A folding drone's motor pod has to swing open through 90° by itself and stay against its stop. Please design the spring for one hand of pod, 400,000 a year.

Measure from the hinge axis. The spring sits on a plastic arbor 3.3 in diameter and 1.6 long, with a fixed cheek 0.1 beyond its end. The arbor starts 4.0 from the pod's middle, on the left as you look inward. One leg bears on the fixed cradle, on a pad 2.15 below the axis, 1.7 to 3.4 inward. The other bears in a notch of the pod, also 2.15 below the axis when the pod is upright, 1.0 to 2.4 outward.

Lifting the pod from flat takes up to 0.5 N mm, and its motor leads resist with about 1.2 N mm when upright. Leave some torque over at that end. Folded, stay below 6 N mm, because the latch has to slide under this load. It is used indoors, a few times a day.

Upright is the weak end of the travel: the leads take 1.2 N mm there, so I aim at about 2.5.

A torsion spring coiled from 0.3 mm hard-drawn wire fits the short arbor. Four turns at a pitch of 0.305 mm are 1.52 mm long. With a mean diameter of 4.0 mm the rate is 206,000 × 0.3⁴ / (64 × 4 × 4) = 1.63 N mm/rad. Wound 90° at the upright stop it gives 2.6 N mm, and 5.1 N mm folded. The program draws it in that upright state. It must be coiled to its free shape: 3.75 turns of 4.27 mm mean diameter, with the legs at a right angle. Coiled as drawn, it would give no torque upright.

Folding winds the coil tighter, to 4.25 turns. Its bore shrinks from 3.7 to about 3.5 mm and stays free of the arbor.

The folded stress is 32 × 5.1 / (π × 0.3³) = 1,920 MPa. That calls for the strongest grade of drawn wire, and loss of torque in long storage is to be tested.

Both legs are straight and leave the coil at its lowest point, 3.2 and 2.2 mm long, to suit their seats.

CAD program (CadQuery, mm):

```python
"""Hinge spring A, drawn as it sits in the upright pod, wound by 90 degrees from its free shape.

The origin is on the hinge axis, in the pod's middle; x points inward, y along the hinge to the arbor, z up.
"""

import math
import cadquery as cq

ARBOR_V = 4.0
COIL_WIRE = 0.3
COIL_R = 2.0
COIL_TURNS = 4
COIL_PITCH = 0.305
COIL_LEGS = (3.2, 2.2)  # on the cradle, on the pod


def coil_ends():
    """Tips of the hinge spring's legs: on the cradle's pad, and in the pod's notch."""
    near = ARBOR_V + COIL_WIRE / 2 + 0.02
    return (COIL_LEGS[0], near + COIL_TURNS * COIL_PITCH, -COIL_R), (-COIL_LEGS[1], near, -COIL_R)


def wire_section(origin, way):
    return cq.Workplane(cq.Plane(origin=origin, normal=way)).circle(COIL_WIRE / 2)


def make_hinge_spring_a():
    on_cradle, on_pod = coil_ends()

    def point(turn):
        angle = math.radians(90 * turn)
        return (-COIL_R * math.sin(angle), on_cradle[1] - COIL_PITCH * turn / 4, -COIL_R * math.cos(angle))

    def direction(turn):
        angle = math.radians(90 * turn)
        return (-math.cos(angle), 0, math.sin(angle))

    spring = wire_section(on_cradle, (-1, 0, 0)).extrude(COIL_LEGS[0])
    for k in range(round(COIL_TURNS * 4)):
        quarter = cq.Workplane("XY").spline(
            [point(k + t) for t in (0, 0.5, 1)],
            tangents=[direction(k), direction(k + 1)],
        )
        spring = spring.union(wire_section(point(k), direction(k)).sweep(quarter))
    return spring.union(wire_section(on_pod, (1, 0, 0)).extrude(COIL_LEGS[1]))


result = make_hinge_spring_a()
```
